- Job: the fixed track of a miniature linear guide. A block runs along it on two rows of balls.
- Datum: foot and centre line.
- Section 12 mm wide, 8 mm high; length 200 mm.
- Bed: eight M3 cap screws at 25 mm pitch, the first 12.5 mm from the end. Holes 3.5 mm, heads in 6 × 4.5 mm counterbores. One flank goes against a shoulder and must be recognisable.
- Balls: 2.381 mm, centred 5.6 mm up and 6.15 mm either side. They must carry force from above, below and the side.
- A 0.4 mm wire and a 0.4 mm thick plastic finger travel with the block at ball height, reaching in to 4.25 mm from the centre line.
- Worst load: 3.9 kN down, about 394 N per ball contact.
- The block, with rubber wipers, is slid on from either end.
- Dry, dusty air; oiled.
- 100,000 a year.

The same section runs from end to end, so the rail starts as a drawn profile, sawn to length. Ball contacts at 394 N need a fully hard surface. I choose 100Cr6, drilled while soft, then induction hardened and ground.

Each raceway is a gothic arch of two 1.26 mm arcs, 0.53 of the ball diameter. A ball can bear on either arc at 45°, so one row takes load from above, below and the side.

A slot 0.7 mm wide runs along the bottom of each raceway, down to 4 mm from the centre line. It leaves 0.15 mm on each side of the wire and finger, and 0.25 mm behind the wire. It also gives the grinding wheel relief. Going deeper would thin the 1 mm of steel left beside the 6 mm counterbores.

At both ends a cone, 3.1 mm across at its mouth, leads balls and wipers into the raceway. A 0.8 mm groove in the foot marks the reference side.

CAD program (CadQuery, mm):

```python
"""Rail, with x along it and z = 0 in the plane of the ball centres, 5.6 mm above the foot."""

import math

import cadquery as cq

RAIL_L, RAIL_W, RAIL_H = 200, 12, 8
RAIL_CHAMFER = 0.3
RAIL_HOLES, RAIL_PITCH, RAIL_HOLE_D = 8, 25, 3.5
CBORE_D, CBORE_DEPTH = 6, 4.5
MARK_Y, MARK_W = -4, 0.8  # groove in the foot, along the reference side
RAIL_TOP = 2.4  # above the balls
RAIL_FOOT = RAIL_TOP - RAIL_H
SLOT_Y, SLOT_W = 4, 0.7  # floor and width of the wire's slot, narrow so that the balls bear beside its edges
ENTRY_D, ENTRY_ANGLE, ENTRY_L = 3.1, 30, 1  # cone that leads seals and balls into each raceway
BALL_D = 2.381  # 3/32 inch
ROW_Y = 6.15  # centre of the loaded row
CONTACT_ANGLE = 45
ARCH_R = 0.53 * BALL_D  # gothic arch
BALL_PLAY = 0.002  # at each of the four contacts, set by the choice of balls


def pair(y, z=0):
    """A place in a cross-section and its mirror image."""
    return [(y, z), (-y, z)]


def raceway():
    """The room of a ball row: four arcs, two in the rail and two in the body."""
    slant = math.cos(math.radians(CONTACT_ANGLE))
    shift = (ARCH_R - BALL_D / 2 - BALL_PLAY) * slant
    tip = math.sqrt(ARCH_R**2 - shift**2) - shift  # where two arcs meet
    flank = (BALL_D / 2 + BALL_PLAY) * slant  # middle of an arc
    return (
        cq.Workplane("YZ")
        .moveTo(tip, 0)
        .threePointArc((flank, flank), (0, tip))
        .threePointArc((-flank, flank), (-tip, 0))
        .threePointArc((-flank, -flank), (0, -tip))
        .threePointArc((flank, -flank), (tip, 0))
        .close()
        .extrude(RAIL_L, both=True)
    )


middle = (0, 0, RAIL_TOP - RAIL_H / 2)
rail = (
    cq.Workplane("XY", origin=middle)
    .box(RAIL_L, RAIL_W, RAIL_H)
    .edges("|X")
    .chamfer(RAIL_CHAMFER)
)
for y, z in pair(ROW_Y):
    rail = rail.cut(raceway().translate((0, y, z)))
slots = (
    cq.Workplane("YZ")
    .pushPoints(pair(ROW_Y))
    .slot2D(2 * (ROW_Y - SLOT_Y), SLOT_W)
    .extrude(RAIL_L, both=True)
)
mark = (
    cq.Workplane("YZ")
    .moveTo(MARK_Y, RAIL_FOOT)
    .circle(MARK_W / 2)
    .extrude(RAIL_L, both=True)
)
rail = rail.cut(slots).cut(mark)

# The ends are chamfered, and the raceways coned, to lead the carriage on
for width, height, edges in ((RAIL_W, 2 * RAIL_W, "|Z"), (2 * RAIL_W, RAIL_H, "|Y")):
    outline = (
        cq.Workplane("XY", origin=middle)
        .box(RAIL_L, width, height)
        .edges(edges)
        .chamfer(RAIL_CHAMFER)
    )
    rail = rail.intersect(outline)
entry_end_r = ENTRY_D / 2 - ENTRY_L * math.tan(math.radians(ENTRY_ANGLE))
for way in (1, -1):
    for y, z in pair(ROW_Y):
        entry = cq.Solid.makeCone(
            ENTRY_D / 2,
            entry_end_r,
            ENTRY_L,
            cq.Vector(way * RAIL_L / 2, y, z),
            cq.Vector(-way, 0, 0),
        )
        rail = rail.cut(cq.Workplane(obj=entry))

rail = (
    rail.copyWorkplane(cq.Workplane("XY", origin=(0, 0, RAIL_TOP)))
    .rarray(RAIL_PITCH, 1, RAIL_HOLES, 1)
    .cboreHole(RAIL_HOLE_D, CBORE_D, CBORE_DEPTH)
)

result = rail
```
